- Stub axle on one side of a climbing robot's hip. The hip turns on it in the body's side plate, and an air cylinder's mount rocks on its inner end.
- Datum: z outward from the hip's middle plane.
- Cylinder mount: bush of 12 mm bore, from z = 30.5 to 39.5 with its flange. Up to 935 N.
- Hip cheek: 22 mm seat from z = 41 to 49. The axle must not turn in it or creep outward.
- Pulley or hub: 22 mm bore, from z = 49 to 88.3.
- Side plate: bush of 20 mm bore, from z = 88.5 to 96.
- A retaining cap with a 12 mm pilot, 3 mm long, and an M5 screw closes the end. Between plate and cap go a 0.5 mm washer and 0.4 mm of play.
- Belt pull: up to 3,670 N at z = 74.5.
- Eight a year, four in each robot.

The belt governs. The side plate's bush takes about 3,300 N, 17.8 mm from the belt, so the 22 mm length sees 59 N m, or about 56 MPa. Quenched and tempered 42CrMo4 carries that easily and gives hard-wearing journals.

One turned piece does three jobs. The trunnion is 11.96 mm and the outer journal 19.96 mm, each with 0.04 mm to run in its bush. The cheek's seat is 0.04 mm over size for the press. A 26 mm head, 1.4 mm thick, lies against the cheek's inner face, so the axle can't creep outward, and its other side stops the cylinder mount with 0.1 mm of play.

The 22 mm length ends at z = 88.0, 0.3 mm inside the pulley. The pulley therefore runs against the bush and the step doesn't. The end face at z = 96.9 leaves the play under the cap. Journal and seats are turned first, then the trunnion.

The model, in CadQuery:

```python
"""Hip axle. Its inner end is the cylinder's trunnion, its outer end runs in the frame."""

import cadquery as cq

PRESS = 0.04
SLIP = 0.02
RUN = 0.04
END_PLAY = 0.1
SIDE_PLAY = 0.2
LEAD_IN = 0.5
PITCH = {3: 0.5, 4: 0.7, 5: 0.8, 6: 1, 8: 1.25, 10: 1.5, 14: 2, 25: 1.5}
FRAME_IN, FRAME_T = 90, 6
FRAME_OUT = FRAME_IN + FRAME_T
JOURNAL_D = 20
BUSH_RIM_T = 1.5
SHOULDER_Z = FRAME_IN - BUSH_RIM_T - SIDE_PLAY
SHAFT_D = 22
CHEEK_IN = 41
CHEEK_T = 8
CHEEK_OUT = CHEEK_IN + CHEEK_T
TRUNNION_D = 12
TRUNNION_L = 9
AXLE_HEAD_D = 26
CAP_PILOT_D = 12
CAP_PILOT_L = 3
CAP_THREAD = 15
CAP_WASHER_T = 0.5
AXLE_END = FRAME_OUT + CAP_WASHER_T + 2 * SIDE_PLAY
SHORT = 0.3  # the 22 mm length ends so far inside the pulley or hub
BLOCK_W = 77
BUSH_FLANGE = 1


def steps(start, *stages):
    """The section of a stepped shaft or bore that begins at z = start, from (diameter, end) pairs."""
    points = [(0, start)]
    for d, end in stages:
        points += [(d / 2, points[-1][1]), (d / 2, end)]
    return cq.Workplane("XZ").polyline([*points, (0, points[-1][1])]).close()


def tap_drill(d):
    return round(d - PITCH[d] + 0.01, 1)


def drill_depth(d, thread):
    """Full-diameter depth of the drilling under a blind thread."""
    return round(thread + 3 * PITCH[d])


def tapped_hole(d, thread, top):
    """A blind thread and its drilling with its point, down the z axis from z = top."""
    drill, depth = tap_drill(d), drill_depth(d, thread)
    return (
        cq.Workplane("XZ")
        .polyline([
            (0, top),
            (d / 2, top),
            (d / 2, top - thread),
            (drill / 2, top - thread),
            (drill / 2, top - depth),
            (0, top - depth - 0.3 * drill),
        ])
        .close()
        .revolve(360, (0, 0, 0), (0, 1, 0))
    )


AXLE_START = BLOCK_W / 2 + BUSH_FLANGE - TRUNNION_L + 0.5


def axle_blank():
    pin, journal = TRUNNION_D - RUN, JOURNAL_D - RUN
    shaft_end = SHOULDER_Z - SHORT
    return (
        steps(
            AXLE_START,
            (pin, BLOCK_W / 2 + BUSH_FLANGE + END_PLAY),
            (AXLE_HEAD_D, CHEEK_IN),
            (SHAFT_D + PRESS, CHEEK_OUT - LEAD_IN),
            (SHAFT_D - SLIP, shaft_end),
        )
        .revolve(360, (0, 0, 0), (0, 1, 0))
        .faces("<Z or >Z").edges().chamfer(LEAD_IN)
        .faces(">Z").workplane().circle(journal / 2).extrude(AXLE_END - shaft_end)
        .faces(">Z").workplane().hole(CAP_PILOT_D, CAP_PILOT_L)
        .faces(">Z").edges().chamfer(LEAD_IN)
    )


result = axle_blank().cut(tapped_hole(5, CAP_THREAD, AXLE_END))
```
